A stereo depth camera looks out through the sloping face of a rover's nose, and this part must keep dust and spray foam off it without cutting into its view. From the face's centre, the camera's four optics, 9 mm across, lie on the long centreline at -32, -17, 11 and 32 mm, with their fronts 7 mm behind the skin; seen from the centre of each optic, the view must stay clear to 55° off its axis, along and across. The flat face is 27.6 mm high in a shell 4 mm thick, and lamps begin 49 mm to either side of the centre. Yearly need: 40.

Clear polycarbonate is chosen because it survives knocks from rubble that would crack glass or acrylic. A flat pane can be milled from sheet with no tooling; a laser would char and yellow the edges of polycarbonate.

The pane is 1.5 mm thick, so it can sit flush in the 4 mm shell and still leave 2.5 mm behind it as a ledge. At 90 x 22 mm it stays 4 mm short of the lamps on each side and 2.8 mm inside the upper and lower edges of the face.

With 2.5 mm of its rim used for bonding, 85 x 17 mm remains clear. The ledge's front is 5.5 mm ahead of the optics. The view is thus open to atan(8.5 / 5.5) = 57° across, and to atan(10.5 / 5.5) = 62° beyond the outermost optic. The corners are rounded to R6.

The model, in build123d:

```python
"""Depth window."""

from build123d import *

PZ = (0, 0, 1)


def pad(sketch, z0, z1, mode=Mode.ADD):
    """A plan, extruded from z0 to z1."""
    extrude(Plane.XY.offset(z0) * sketch, z1 - z0, dir=PZ, mode=mode)


def outline(points):
    """A closed figure; a third number rounds that corner."""
    if sum(a[0] * b[1] - b[0] * a[1] for a, b in zip(points, [*points[1:], points[0]])) < 0:
        points = points[::-1]
    with BuildSketch() as figure:
        Polygon(*[p[:2] for p in points], align=None)
        for p in points:
            if len(p) == 3:
                fillet(figure.vertices().sort_by_distance((*p[:2], 0))[0], p[2])
    return figure.sketch


def oblong(xs, ys, r):
    return outline([(xs[0], ys[0], r), (xs[1], ys[0], r), (xs[1], ys[1], r), (xs[0], ys[1], r)])


WINDOW = (45, 11, 1.5)  # half length, half width, thickness

with BuildPart() as part:
    pad(oblong((-WINDOW[0], WINDOW[0]), (-WINDOW[1], WINDOW[1]), 6), -WINDOW[2], 0)

result = part.part
```
